Above each camera of an explosion-proof robot sits a round pod, one with a lamp, one with a laser gas detector. Design the housing that serves both.

Datum: where the pod's axis crosses its post; forward is positive.
- Post: 25 diameter, aluminium, square to the axis from below, hollow for the lead.
- Insert: a flange of 77.7 diameter and 5 thick. The detector's body behind it is 52 across and 35 long.
- Front: screwed in, M80 × 1.5, 13.2 from shoulder to tip. The tip must clamp the flange before the shoulder seats. Behind the shoulder lies a 2 mm O-ring on a neck of 77.8.
- Test pressure 12 bar. Thread: five turns and 8 mm engaged.
- The lamp's heat leaves through this housing.
- The pod sits 148 off the tilt axis, so each 100 g costs the drive 0.15 N m.
- Outdoors, hosed down. 200 a year.

Low mass and good heat flow both point to aluminium, and 6061 can be welded to the post. The cup is turned from bar, its post hole is milled, and after welding it is polished and anodised.

Outside it is 86 across and 75 long. The floor is 5 mm thick and sees 1.24 × 1.2 × 37.5²/5² = 84 MPa at 12 bar. At the mouth, where the wall is thinnest at 2.5 mm, the hoop stress is 1.2 × 40.5/2.5 = 19 MPa.

A ledge 18 mm below the rim carries the insert. Flange and front add up to 18.2, so the front clamps with 0.2 mm still open at its shoulder. The thread engages over 8.3 mm, 5.5 turns. Ahead of it a plain mouth of 81 takes the O-ring, squeezed 20 %. On its neck the ring stands 81.8 across, so the mouth has a 0.5 mm chamfer, which opens to 82. One of 0.3 mm would open only to 81.6, and the rim could nick the ring as the front is screwed in.

Behind the ledge the bore is 75 across and 52 deep. The detector's body takes 35 of that and leaves 17 for its lead.

The part in build123d (millimetres):

```python
"""Pod cup."""

import math
from build123d import *

WELD_GAP = 0.2  # play of a boss in the hole where it is welded
LEAD = 0.5  # lead-in chamfer
RING_GROOVE = (2.7, 1.6)
RELIEF = RING_GROOVE[0]  # length of the plain mouth ahead of the thread; it holds the front's O-ring
THREAD_L = 15
POST_D = 25
POD_D = 86
POD_Z0 = -30
POD_Z1 = 45
POD_BORE = 75
POD_M = 80
POD_SEAT_Z = 27
POD_PLATE_T = 5
HIGH = (Align.CENTER, Align.CENTER, Align.MAX)
Z = Vector(0, 0, 1)


def polar(r, angle):
    return r * math.cos(math.radians(angle)), r * math.sin(math.radians(angle))


def outline(corners, plane=Plane.XY):
    """A sketch through (x, y) corners; a third number rounds that corner."""
    spots, path = [Vector(c[0], c[1]) for c in corners], []
    for k, (corner, spot) in enumerate(zip(corners, spots)):
        back, ahead = (spots[k - 1] - spot).normalized(), (spots[(k + 1) % len(spots)] - spot).normalized()
        r, angle = (*corner, 0)[2], math.radians(back.get_angle(ahead)) / 2
        reach, sag = r / math.tan(angle), r / math.sin(angle) - r
        path.append((spot + back * reach, spot + (back + ahead).normalized() * sag, spot + ahead * reach) if r else (spot,))
    with BuildSketch(plane) as sketch:
        with BuildLine():
            for before, bend in zip(path[-1:] + path, path):
                Line(before[-1], bend[0])
                if len(bend) == 3:
                    ThreePointArc(*bend)
        make_face()
    return sketch.sketch


def half(*corners):
    """Half the section of a round piece, from (diameter, z) corners; a third number chamfers that corner."""
    spots, path = [Vector(c[0] / 2, c[1]) for c in corners], []
    for k, (corner, spot) in enumerate(zip(corners, spots)):
        path += [spot + (other - spot).normalized() * corner[2] for other in (spots[k - 1], spots[(k + 1) % len(spots)])] if len(corner) > 2 else [spot]
    return outline([(p.X, p.Y) for p in path], Plane.XZ)


def holes(face, spots, d, depth):
    """Holes into a face, against its normal."""
    with Locations(face), Locations(*spots):
        Cylinder(d / 2, depth, align=HIGH, mode=Mode.SUBTRACT)


def radial(r, angle, z):
    """The face that touches a cylinder about Z."""
    return Plane((*polar(r, angle), z), x_dir=Z, z_dir=(*polar(1, angle), 0))


def female_thread(m, bore, mouth, way, long=THREAD_L):
    """Corners of the plain mouth for an O-ring, a fine thread and its relief, into a bore."""
    depths = [(m + 1, RELIEF), (m, RELIEF), (m, long - 2), (m + 0.6, long - 2), (m + 0.6, long + 1), (bore, long + 1)]
    return [(m + 1, mouth, LEAD), *((d, mouth + way * depth) for d, depth in depths)]  # the chamfer opens wider than the O-ring stands


POD_TIP_Z = POD_SEAT_Z + POD_PLATE_T

with BuildPart() as part:
    revolve(half((0, POD_Z0), (POD_D, POD_Z0, 4), (POD_D, POD_Z1, LEAD), *female_thread(POD_M, POD_M - 2, POD_Z1, -1, POD_Z1 - POD_TIP_Z),
                 (POD_M - 2, POD_SEAT_Z), (POD_BORE, POD_SEAT_Z), (POD_BORE, POD_Z0 + 5), (0, POD_Z0 + 5)), Axis.Z)
    holes(radial(POD_D / 2, -90, 0), [(0, 0)], POST_D + WELD_GAP, 15)

result = part.part
```
